Between the knee and the foot of a prosthesis runs the shank. It sets the leg's length, and the clinic shortens it for smaller wearers.

Heights from the floor of the foot's socket:

- Foot end: a steel sleeve, bore 30.1 mm, 37.5 mm deep, with a 0.5 mm radius in its bottom corner. The joint is glued, and a 4 mm pin crosses sleeve and shank at 8.5 mm.
- Knee end: a clamp for 30 mm round shanks, from 142 mm up to a stop at 187 mm.
- Forefoot proof load: 2,600 N, bending the shank with 273 N m at the sleeve's mouth and 243 N m at the clamp's mouth. Each ordinary step gives 194 N m at the sleeve's mouth.
- Mass matters, since the leg swings at every step.
- Rain, sweat and sea water.
- 1,500 a year, for the reference length.

Both ends ask for a 30 mm round, and the clinic must be able to cut it, so a plain drawn tube does the job. It is sawn to 187 mm, which reaches from stop to stop.

At the sleeve's mouth a 3 mm wall gives a section modulus of 1,565 mm³: 174 MPa at the proof load and 124 MPa at each step. Aluminium 7075-T6 carries that at about a third of steel's density. A 2 mm wall would save about 40 g but raise each step to 168 MPa, with a thinner ring under the clamp's squeeze, so I keep 3 mm.

The outer edges are chamfered 0.5 mm, which clears the radius in the sleeve's corner. The 4 mm cross hole sits 8.5 mm from the lower end, deep in the sleeve and away from the highest bending. Anodising to 25 µm, sealed, protects the surface from sea water; it adds about 0.025 mm to the diameter, which the sleeve's 30.1 mm bore takes. Glue holds poorly on a sealed film, so the outside of the lowest 35 mm is abraded to bare metal and degreased just before gluing; the sleeve and its glue then cover it. A cut at the clinic bares the metal, so the new end is deburred and painted before it goes into the clamp.

CAD program (build123d, mm):

```python
"""Pylon."""

import math
from build123d import *

PYRAMID_TOP = 23
CROSS_PIN_Z = 32
CROSS_PIN_D = 4
PYLON_D = 30
PYLON_TOP = -100.5
PYLON_WALL = 3  # the heavy-duty tube, for a wearer of 150 kg
FOOT_TOP = -311
CUT = Mode.SUBTRACT
ON_BASE = (Align.CENTER, Align.CENTER, Align.MIN)


def tan(degrees):
    return math.tan(math.radians(degrees))


def rod(d, start, end, draft=0):
    """A round pin or hole; d holds at its start, and it grows by the draft toward its end."""
    way = Vector(end) - Vector(start)
    plane = Plane(start, z_dir=way)
    return Solid.make_cone(d / 2, d / 2 + way.length * tan(draft), way.length, plane) if draft else Solid.make_cylinder(d / 2, way.length, plane)


def across(d, x, z, half=40):
    return rod(d, (x, -half, z), (x, half, z))


TUBE_SEAT = PYRAMID_TOP + 0.5
PYLON_L = PYLON_TOP - FOOT_TOP - TUBE_SEAT

with BuildPart() as pylon:
    Cylinder(PYLON_D / 2, PYLON_L, align=ON_BASE)
    chamfer(pylon.edges().filter_by(GeomType.CIRCLE), 0.5)
    Cylinder(PYLON_D / 2 - PYLON_WALL, PYLON_L, align=ON_BASE, mode=CUT)
    add(across(CROSS_PIN_D, 0, CROSS_PIN_Z - TUBE_SEAT), mode=CUT)

result = pylon.part
```
